A plastic fuse tube, 22 mm in diameter, needs an outer body that stiffens it and steers it into its mounting when a worker swings it shut from the ground.

Take z = 0 at the underside of the tube's flange, x = 0 on its axis, the mounting at negative x.

- The tube's flange is 39 mm across and 3 mm thick. A split ring above the body's foot presses it down.
- The mounting has two hooks with a throat of 28 mm. Between them a round stop bar meets the body at x = −90, z about 149.
- A cast collar sits on the tube from z = 153. Its clevis, with a 6.6 mm slot, is tied to the body by a 4 mm rivet at x = −21, z = 148.5.
- A contact arm pivots at x = −26.5, z = 161 and must come to rest after dropping about 10°.
- Loads: 200 N pull outward at z = 150; closing thrust on the stop.
- Outdoors, in sun.

Bonding a sleeve to the tube would leave a joint to fail, so the body is moulded directly round it in glass-filled PBT, of a UV-stabilised grade because it stands in the sun.

The sleeve is 26 mm outside, with four lengthwise ribs 3 mm thick reaching 15 mm from the axis. The pull gives 200 × 147 = 29 N m at the foot. Even without ribs or inner tube, the sleeve's 841 mm³ keeps that to 35 MPa. The foot doubles the tube's flange, so the split ring presses on both.

The guide arm ends in a plate 26 mm wide and 5.2 mm thick, which passes the 28 mm throat with 1 mm each side. Its nose is bevelled to bed in the bends beside the stop bar, and its upper corners are chamfered. A 4.4 mm web with a cross flange carries the thrust back to the sleeve and fits in the clevis slot. The web's upper edge, at z = 157.5, is also the rest for the dropped contact arm.

CAD program (CadQuery, mm):

```python
"""Tube body. The underside of the tube's flange is at z = MOUTH_Z here, so add 51 to get the brief's heights."""

import cadquery as cq

MOULD_DRAFT = 1
HOOK_D = 7.94
HOOK_X = 133
HOOK_HALF = 6.5
TUBE_X = 227
CORE_D = 22
MOUTH_Z = -51
FLANGE_D = 39
FLANGE_T = 3
BODY_D, RIB_R, RIB_T, RING_RIBS, COLLAR_Z = 26, 15, 3, (-3, 63), (102, 124)
GUIDE_X, GUIDE_W, GUIDE_T, WEB_T = HOOK_X + HOOK_D / 2 - TUBE_X, 26, 5.2, 4.4
GUIDE_BEVEL = [(GUIDE_X, HOOK_HALF), (GUIDE_X + 3.8, GUIDE_W / 2), (GUIDE_X, GUIDE_W / 2)]  # the nose beds in the hooks' bends
GUIDE_WEB = [(-12, 62), (-12, 83.1), (-38, 106.5, 4), (-70, 106.5, 12), (GUIDE_X + 2, 127), (GUIDE_X + 2, 93), (-39, 91, 20), (-17, 62)]
GUIDE_SHOULDER = [(-12, 70), (-12, 101), (-20, 102), (-40, 102)]  # fills the web's corner against the tube
GUIDE_FLANGE = [(GUIDE_X + 1, 93.5), (-38, 92.5, 12), (-25, 87, 12), (-11.5, 87)]
ANCHOR = (-21, 97.5)
ANCHOR_PIN = 4
RETAINER_Z = MOUTH_Z + 2 * FLANGE_T


def outline(corners):
    """A polygon from corners (x, y) or (x, y, radius)."""
    points = [c[:2] for c in corners]
    sketch = cq.Sketch().polygon(points + points[:1])
    for x, y, radius in (c for c in corners if len(c) > 2):
        sketch = sketch.reset().vertices(cq.selectors.NearestToPointSelector((x, y, 0))).fillet(radius)
    return sketch.reset()


def box_outline(x0, x1, z0, z1):
    return outline([(x0, z0), (x1, z0), (x1, z1), (x0, z1)])


def slab(sketch, half):
    """A side outline extruded both ways from the parting y = 0, with mould draft."""
    return (
        cq.Workplane("XZ")
        .placeSketch(sketch)
        .extrude(half, taper=MOULD_DRAFT)
        .mirror("XZ", union=True)
    )


def strap(path, thick):
    """The side outline of a strip bent along its path."""
    normals = [
        cq.Vector(start[1] - end[1], end[0] - start[0], 0).normalized()
        for start, end in zip(path, path[1:])
    ]
    left, right = [], []
    for (x, z, *radius), a, b in zip(path, normals[:1] + normals, normals + normals[-1:]):
        mitre = (a + b) * (thick / 2 / (1 + a.dot(b)))
        turns_left = a.cross(b).z > 0
        left.append((x + mitre.x, z + mitre.y, *[r + thick * (not turns_left) for r in radius]))
        right.append((x - mitre.x, z - mitre.y, *[r + thick * turns_left for r in radius]))
    return outline(right + left[::-1])


r, foot = BODY_D / 2, MOUTH_Z + FLANGE_T
rings = [corner for z in RING_RIBS for corner in ((r, z - 2.2), (RIB_R + 1.3, z - 1.6, 1.2), (RIB_R + 1.3, z + 1.6, 1.2), (r, z + 2.2))]
profile = outline([(0, foot), (CORE_D / 2, foot), (FLANGE_D / 2, foot - 0.5), (FLANGE_D / 2, RETAINER_Z - 0.2), (r, RETAINER_Z), *rings, (r, COLLAR_Z[0]), (0, COLLAR_Z[0])])
body = cq.Workplane("XZ").placeSketch(profile).revolve(360, (0, 0, 0), (0, 1, 0))

side_ribs = (
    cq.Workplane("XY", origin=(0, 0, foot + 1))
    .rect(2 * RIB_R, RIB_T)
    .extrude(COLLAR_Z[0] - foot - 1)
)
cross_ribs = slab(box_outline(-RIB_T / 2 - 0.3, RIB_T / 2 + 0.3, foot + 1, COLLAR_Z[0]), RIB_R)

web = slab(outline(GUIDE_WEB), WEB_T / 2).union(slab(outline(GUIDE_SHOULDER), WEB_T / 2))
flange = slab(strap(GUIDE_FLANGE, 4), 9)
plate = (
    slab(box_outline(GUIDE_X, GUIDE_X + GUIDE_T, 91.5, 131), GUIDE_W / 2)
    .faces("<Y or >Y")
    .edges(">Z")
    .chamfer(4)
)

bevel = cq.Workplane("XY", origin=(0, 0, 90)).polyline(GUIDE_BEVEL).close().extrude(42)
bore = cq.Workplane("XY").circle(CORE_D / 2).extrude(2 * COLLAR_Z[0], both=True)
anchor_hole = (
    cq.Workplane("XZ")
    .center(*ANCHOR)
    .circle((ANCHOR_PIN + 0.1) / 2)
    .extrude(WEB_T, both=True)
)

result = (
    body.union(side_ribs)
    .union(cross_ribs)
    .union(web)
    .union(flange)
    .union(plate)
    .cut(bevel)
    .cut(bevel.mirror("XZ"))
    .cut(bore)
    .cut(anchor_hole)
)
```
